The right-hand spray boom of a drone runs fore and aft and holds four nozzles, while the liquid flows in a hose inside it through plastic blocks 18.6 mm across. From its middle, nozzle stems of 6 mm enter at 220 and 660 mm both ways, pointing 39 degrees outward from straight down; a 6 mm feed stem enters 45 mm toward the nose, from above and 20 degrees inward; and two struts that slope down and outward at 28 degrees join it at 122 mm both ways, each set by a 3 mm jig pin from below, square to the strut. It must take a 50 N push at its middle and fit a 1.65 m load bed; 1,500 are made yearly.

The blocks set the bore, and stiffness for little mass asks for a thin wall around it. I choose 7075 tube, 20 mm across with a 0.6 mm wall, so the blocks slide in with 0.2 mm to spare.

Between the struts, 244 mm apart, a 50 N push gives 3 N m. With a section modulus of 172 mm³ that is only 18 MPa. The tube is 1,492 mm long, which carries the outer nozzles with room for an end cap and stays inside the load bed.

It is sawn, drilled in a jig and anodised. The jig matters because seven holes point in three directions: five of 6.2 mm for the stems, and two of 3 mm for the jig pins. Each goes through one wall only, so the far side stays whole. The liquid in the hose never touches the metal.

The part in FreeCAD (millimetres):

```python
"""Right boom."""

import math
import FreeCAD as App
import Part
from FreeCAD import Vector

GEAR_X = 92
GEAR_Z = 330
BOOM_X = 471
BOOM_Z = 128
BOOM_D = 20
BOOM_T = 0.6
BOOM_L = 1492
STRUT_Y = 122
STRUT_SLOPE = math.degrees(math.atan2(GEAR_Z - BOOM_Z, BOOM_X - GEAR_X))
JIG_PIN_D = 3
NOZZLE_Y = (-660, -220, 220, 660)
NOZZLE_LEAN = 39
STEM_D = 6
INLET_Y = -45
INLET_LEAN = 20


def polar(r, angle):
    return r * math.cos(math.radians(angle)), r * math.sin(math.radians(angle))


def rod(d, at, along, length):
    return Part.makeCylinder(d / 2, length, Vector(*at), Vector(*along))


def both(a):
    return -a, a


def boom_holes(side):
    """(y, direction, diameter) of a boom's holes, from its middle; the nose is toward -y. Side is 1 for the left boom, -1 for the right."""
    def ray(angle):
        x, z = polar(1, angle)
        return side * x, 0, z
    return ([(y, ray(NOZZLE_LEAN - 90), STEM_D + 0.2) for y in NOZZLE_Y] + [(INLET_Y, ray(90 + INLET_LEAN), STEM_D + 0.2)]
            + [(y, ray(-90 - STRUT_SLOPE), JIG_PIN_D) for y in both(STRUT_Y)])


def make_left_boom():
    boom = rod(BOOM_D, (0, -BOOM_L / 2, 0), (0, 1, 0), BOOM_L)
    boom = boom.cut(rod(BOOM_D - 2 * BOOM_T, (0, -BOOM_L / 2, 0), (0, 1, 0), BOOM_L))
    for y, along, d in boom_holes(1):
        boom = boom.cut(rod(d, (0, y, 0), along, BOOM_D))
    return boom


result = make_left_boom().mirror(Vector(0, 0, 0), Vector(1, 0, 0))
Part.show(result)
```
